A drone's battery must not creep forward in its tray. Design the cross stop in front of it.

Take z from the tray's underside and y from the aircraft's centre, positive to the rear. The tray's side walls are 107.6 mm apart inside. Each has a 3.4 mm hole at y = -61, z = 19, for an M3 screw from outside; no tool reaches the inside once the battery is in. The battery's front face is at y = -46, 92 mm wide, from z = 4 to 36. A foam pad 88 x 15 x 3 mm goes between it and the stop.

Ahead of y = -58 the tray's floor slopes up; its top face is at z = 7.5 at y = -67.

The battery weighs 880 g, and the aircraft may be carried nose down, so allow 8.6 N forwards. Thirty are needed each year.

A strip with both ends bent forward does the whole job: the flat middle backs the pad and the ears meet the tray's walls. It is laser-cut from 1.2 mm 5052-H32 and tumbled.

The middle is 16 mm high, just covering the 15 mm pad. Centred at z = 19, its lower edge is at 11, so the 18 mm ears pass above the sloping floor by 3.5 mm.

Each ear has a 4.2 mm hole for a clinch nut, 12 mm ahead of the face. The screw then goes in from outside with nothing to hold inside.

With 8.6 N spread over the pad's 88 mm, in the middle of the span, bending is 8.6 x (2 x 107.6 - 88) / 8 = 137 N mm. The strip has 3.84 mm³, so the stress is 36 MPa. The ears' corners are rounded to 3 mm.

CAD program (CadQuery, mm):

```python
"""Battery stop. Spans the tray before the battery. It lies on its face, and its ears point to the nose."""

import cadquery as cq

M3_CLINCH_HOLE = 4.2
TRAY_W = 110
TRAY_T = 1.2
BATTERY, BATTERY_Y, MAT_T = (92, 150, 32), 29, 3
STOP_SCREW_Y = -61
STOP_H = 16
STOP_EAR = 18
STOP_Y = BATTERY_Y - BATTERY[1] / 2 - MAT_T

w = TRAY_W / 2 - TRAY_T
inside = (
    cq.Workplane("XY", origin=(0, 0, TRAY_T))
    .box(2 * (w - TRAY_T), STOP_H, STOP_EAR, centered=(True, True, False))
    .edges("|Y and <Z")
    .fillet(TRAY_T)
)
screw_holes = (
    cq.Workplane("YZ", origin=(0, 0, STOP_Y - STOP_SCREW_Y))
    .circle(M3_CLINCH_HOLE / 2)
    .extrude(TRAY_W, both=True)
)
stop = (
    cq.Workplane("XY")
    .box(2 * w, STOP_H, STOP_EAR, centered=(True, True, False))
    .edges("|Y and <Z")
    .fillet(2 * TRAY_T)
    .cut(inside)
    .edges("|X and >Z")
    .fillet(3)
    .cut(screw_holes)
)

result = stop
```
